Each pair of legs under a roller conveyor is tied together by this part. Heights are above the floor.

- The legs are upright steel channels, 3 mm thick, open toward each other. Their webs' inner faces are 722 mm apart, and there is 62 mm between a channel's flanges, which stand about 50 mm out from the web at this bar.
- A lower tie reaches up to 167 mm, and a valve on it to 213 mm. The upper leg section starts at 300 mm.
- People use it as a step: 1,000 N anywhere along it.
- It must keep the legs square when the conveyor is pushed sideways.
- Floors are washed.
- Two per conveyor, 600 a year.

A foot in the middle gives the largest moment: 1,000 × 0.722 / 4 = 180 N m. A hollow section of 40 × 40 × 2.5 mm has a modulus of about 4,100 mm³, so the stress is 44 MPa. The closed section also resists twisting when someone steps on its edge, which an angle or a channel does poorly.

The bar is cut to 722 mm and butts against both webs. It is 40 mm wide in a 62 mm channel, so there is 11 mm on each side, about 50 mm deep: too narrow for a welding torch. The bar is therefore welded along its top and its underside only. These two seams take the moment that keeps the legs square. A foot a third of the way along puts at most 107 N m into the nearer corner; with the seams 40 mm apart that is 2.7 kN on each, or 45 MPa on 30 mm of seam with a 2 mm throat. The upright joints at the sides are closed with sealant after coating, so that wash water stays out of the bar. At 40 mm high it fits between the valve and the upper leg.

S235 section needs only a saw cut, and is powder coated after welding against the wet floor. 40 × 40 × 2.5 mm is a stock size. A bar 45 mm high would lower the stress to 37 MPa, but 40 × 45 mm is not a stock size, and some 430 m a year does not pay for a special one.

CAD program (build123d, mm):

```python
"""Cross bar. Here it lies along Z with the origin at its middle; Y is upright in the conveyor."""

from build123d import *

SINK = 0.5  # countersunk heads lie this far under the surface; this bar has none
LEG_Y = 364
LEG_T = 3
BAR = (40, 40, 2.5)  # a stock size
ON = (Align.CENTER, Align.CENTER, Align.MIN)
UNDER = (Align.CENTER, Align.CENTER, Align.MAX)


def drill(holes):
    """Cuts the holes out of the piece that is being built."""
    for kind in dict.fromkeys(h[2:] for h in holes):
        d, depth, _, tap, thread, sink, _ = kind
        with Locations(*[Plane(h.at, z_dir=-Vector(h.along)) for h in holes if h[2:] == kind]):
            if depth > thread:
                Cylinder(d / 2, depth, align=UNDER, mode=Mode.SUBTRACT)
            if tap:
                Cylinder(tap / 2, thread, align=UNDER, mode=Mode.SUBTRACT)
            if sink:
                Cone(d / 2, sink / 2, (sink - d) / 2, align=UNDER, mode=Mode.SUBTRACT)
                Cylinder(sink / 2, 2 * SINK, align=ON, mode=Mode.SUBTRACT)


def box_section(w, h, wall):
    """Hollow section with the corner radii of EN 10219."""
    with BuildSketch() as sketch:
        RectangleRounded(w, h, 2 * wall)
        RectangleRounded(w - 2 * wall, h - 2 * wall, wall, mode=Mode.SUBTRACT)
    return sketch.sketch


CROSS_BAR_L = 2 * (LEG_Y - LEG_T)
length = CROSS_BAR_L
holes = ()

with BuildPart() as part:
    extrude(box_section(*BAR), amount=length / 2, both=True)
    drill(holes)

result = part.part
```
